Twelve cables and hoses enter a robot's pedestal close to the floor and turn upward through a clamp plate. Two posts carry that plate.
- Each post stands on a 15 mm steel floor plate, which is welded up with the pedestal.
- The clamp plate is 3 mm thick, and its underside lies 70 mm above the floor plate.
- It is held by one M8 x 16 screw to each post, through a 10 mm hole, and comes off for service from above.
- Load: the cables' twist is small; allow for a fitter pulling sideways with 300 N on one post.
- Cables pass close by, so no sharp edges.
- Needed: 200 a year.

This is a short pillar with a thread in its top, so bright S235 bar, faced and drilled in one lathe set-up, is the cheapest way to it. S235 also welds to the floor plate without preparation.

The length is the 70 mm the clamp plate asks for. The diameter is 25 mm. Strength does not decide it: 300 N at 70 mm height gives 21,000/1,534 = 14 MPa at the foot. It leaves a ring 7 mm wide round the clamp plate's hole for the plate to sit on, and a good length of weld below.

The screw reaches 13 mm past the plate, so the thread is 17 mm deep and blind. Both outer edges have a 0.5 mm chamfer, which keeps them off the cables.

CAD program (build123d, mm):

```python
"""Bridge post."""

from collections import namedtuple
from build123d import *

UP = (0, 0, 1)
DOWN = (0, 0, -1)
ON_FACE = (Align.CENTER, Align.CENTER, Align.MIN)
PITCH = {4: 0.7, 5: 0.8, 6: 1, 8: 1.25, 10: 1.5, 12: 1.75, 16: 2}
LEAD_IN = 0.5  # chamfer on turned edges and seats
BRIDGE_POST = [(25, 70)]
Holes = namedtuple("Holes", "kind d points way depth blind pitch head sink", defaults=(False, 0, 0, 0))


def tapped(d, points, way, depth, blind=False, pitch=None):
    return Holes("tap", d, points, way, depth, blind, pitch or PITCH[d])


def drill(sets):
    """Cuts sets of holes into the piece that is being built."""
    for h in sets:
        with Locations(*[Plane(p, z_dir=h.way) for p in h.points]):
            Cylinder(h.d / 2, h.depth, align=ON_FACE, mode=Mode.SUBTRACT)
            if h.sink:
                Cylinder(h.head / 2, h.sink, align=ON_FACE, mode=Mode.SUBTRACT)
            if h.kind == "countersink":
                Cone(h.head / 2, 0, h.head / 2, align=ON_FACE, mode=Mode.SUBTRACT)
            if h.blind:  # the tap drill runs two pitches past the thread
                core, floor = (h.d - h.pitch) / 2, h.depth + 2 * h.pitch
                Cylinder(core, floor, align=ON_FACE, mode=Mode.SUBTRACT)
                with Locations((0, 0, floor)):
                    Cone(core, 0, 0.6 * core, align=ON_FACE, mode=Mode.SUBTRACT)


def outline(points, plane=Plane.XY):
    with BuildSketch(plane) as sketch:
        with BuildLine():
            Polyline(*points, close=True)
        make_face()
    return sketch.sketch


def length_of(steps):
    return sum(length for _, length in steps)


def turned_outline(steps):
    """Radius and height along a row of (diameter, length) steps, with every outer corner chamfered."""
    points, z = [], 0
    for before, (d, length), after in zip([(0, 0)] + steps, steps, steps[1:] + [(0, 0)]):
        points += [(d / 2 - LEAD_IN, z), (d / 2, z + LEAD_IN)] if before[0] < d else [(d / 2, z)]
        z += length
        points += [(d / 2, z - LEAD_IN), (d / 2 - LEAD_IN, z)] if after[0] < d else [(d / 2, z)]
    return points


def turned(steps, bore=0):
    top, r = length_of(steps), bore / 2
    inside = [(r + LEAD_IN, top), (r, top - LEAD_IN), (r, LEAD_IN), (r + LEAD_IN, 0)] if bore else [(0, top), (0, 0)]
    return outline(turned_outline(steps) + inside, Plane.XZ)


def end_taps(steps, d, depth, both=False):
    return [tapped(d, [(0, 0, length_of(steps))], DOWN, depth, True)] + [tapped(d, [(0, 0, 0)], UP, depth, True)] * both


BRIDGE_POST_HOLES = end_taps(BRIDGE_POST, 8, 17)
steps = BRIDGE_POST
bore = 0
holes = BRIDGE_POST_HOLES

with BuildPart() as piece:
    revolve(turned(steps, bore), axis=Axis.Z)
    drill(holes)

result = piece.part
```
